Air at 5.5 bar lifts this ram, which pressurises the clamp oil of a rotary table to at least 34.5 bar and must deliver 21 cm³. Measured up from the floor of the 60 mm air cylinder, with its air port of 8.8 mm in the middle, a 4 mm return port enters the side at 92 mm, and the head that stops the stroke is at 94. Above it, a 22 mm bore holds an O-ring at 98, a make-up groove from 105.5 to 110.5, and a fixed U-cup for a 22 mm rod from 113. At rest the ram must have left the cup, so that oil from the groove can flow past it. The stroke is 80 mm. Fifty a year are required.

One piece serves as air piston and ram, turned from 42CrMo4, with the ram ground and chromed for the seals. The air pushes with 0.55 × π/4 × 60² = 1,555 N.

The piston is 14 thick, so 80 of stroke remains below the head. Its O-ring groove lies 6 above the bottom and never reaches the return port. A 3 mm chamfer on the crown keeps that port open at the top of the stroke.

The ram ends 112 above the floor, 1 short of the cup. Its last 4 taper from 21.9 to 19.8: at rest oil passes the nose, and on the way up it opens the cup's lip gently. Delivering 21 cm³ takes 56 of travel in the cup, well within the stroke.

A recess 30 wide and 1 deep lets air under the resting piston. It starts with 390 N, where the port alone would give 33.

CAD program (CadQuery, mm):

```python
"""Booster ram. Z runs up its axis from the barrel's underside, 12 below the floor of the air cylinder."""

import cadquery as cq

PISTON_PLAY = 0.1
SLIDING_GLAND, GLAND_WIDTH = 0.85, 4 / 3  # depth and width of the O-ring's groove, in cords; a sliding ring is squeezed less than a static one
RELIEF_W, RELIEF_DEPTH = 2, 0.5  # undercuts at ground shoulders
AIR_BORE, AIR_RECESS, RAM_D, BOOSTER_STROKE = 60, (30, 1), 22, 80
BARREL_FLOOR = 12
AIR_PISTON_T = 14
HEAD_SPIGOT = 8
BARREL_H = BARREL_FLOOR + AIR_PISTON_T + BOOSTER_STROKE + HEAD_SPIGOT
CUP_AT = BARREL_H + 11
RAM_TIP = CUP_AT - 1
RAM_NOSE = (19.8, 4)
AIR_ORING_AT = BARREL_FLOOR + 6


def outer_gland(bore, z, cord, depth):
    """The groove of an O-ring that seals in a bore."""
    return (
        cq.Workplane("XY", origin=(0, 0, z - GLAND_WIDTH * cord / 2))
        .circle(bore / 2 + 0.5)
        .circle(bore / 2 - depth * cord)
        .extrude(GLAND_WIDTH * cord)
    )


piston, ram, crown = AIR_BORE - PISTON_PLAY, RAM_D - PISTON_PLAY, BARREL_FLOOR + AIR_PISTON_T

plunger = (
    cq.Workplane("XY", origin=(0, 0, BARREL_FLOOR))
    .circle(piston / 2)
    .extrude(AIR_PISTON_T)
    .faces("<Z").edges().chamfer(1)
    .faces(">Z").edges().chamfer(3)
)

# the ram, with the grinding wheel's undercut at its shoulder
rod = (
    cq.Workplane("XZ")
    .polyline([
        (0, crown),
        (ram / 2 - RELIEF_DEPTH, crown),
        (ram / 2 - RELIEF_DEPTH, crown + RELIEF_W),
        (ram / 2, crown + RELIEF_W),
        (ram / 2, RAM_TIP - RAM_NOSE[1]),
        (RAM_NOSE[0] / 2, RAM_TIP),
        (0, RAM_TIP),
    ])
    .close()
    .revolve(360, (0, 0, 0), (0, 1, 0))
)

# lets the air under the piston at rest
recess = cq.Workplane("XY", origin=(0, 0, BARREL_FLOOR)).circle(AIR_RECESS[0] / 2).extrude(AIR_RECESS[1])

result = (
    plunger.union(rod)
    .cut(recess)
    .cut(outer_gland(AIR_BORE, AIR_ORING_AT, 3, SLIDING_GLAND))
)
```
